A tabletop game has a hollow wall made of two thin cards, and its two narrow sides are open. This part closes one side and ties the cards together.

- The cards are 2 mm thick and 19 mm apart over their outer faces. Their side edges are flush with the edge of the 2 mm base below, and run from 2 to 180 mm above the table.
- Cover the sides fully from 15 to 140 mm above the table. Above and below that they may stay partly open.
- Masking tape will run from the front card, round this part, to the rear card. Nothing may stand proud of either face.
- It must not touch the table.
- At most 5 mm may be added to the game's width on each side.
- Children pick the game up by its sides.
- Needed: two a year.

A plain flat strip does the job, and beech keeps the cards in line where a third card would bend more easily under a child's grip. It is routed from thin stock to the form of a large craft stick, which suits the home-made look of a card game.

At 18 mm wide it sits 0.5 mm inside each outer face. With its edges rounded it still bears on 1 mm of each card's edge, and the tape turns the corner without a ridge. The 1.6 mm thickness adds little to the width.

The length is 150 mm. Set 1 mm above the table, it leaves the top 29 mm of the wall open. Both ends are fully rounded, so there is no corner to catch a hand or lift the tape. Left square, the edges of routed beech can leave splinters where children take hold between the tapes. So the edges round both faces are sanded to a radius of 0.5 mm before the stick is taped on, and either face can go outward. It has no holes, because the tape alone holds it.

The model, in CadQuery:

```python
"""Edge stick. A strip in the form of a large craft stick closes each side of the wall.

Drawn lying flat, its length along x and centred on the origin. In the game it stands upright, its middle 76 mm above the table.
"""

import cadquery as cq

wide_stick, wide_thick, wide_length = 18, 1.6, 150
edge_round = 0.5  # sanded round both faces, as either can go outward

stick = (
    cq.Workplane("XY")
    .slot2D(wide_length, wide_stick)
    .extrude(wide_thick)
    .faces("|Z")
    .edges()
    .fillet(edge_round)
)

result = stick
```
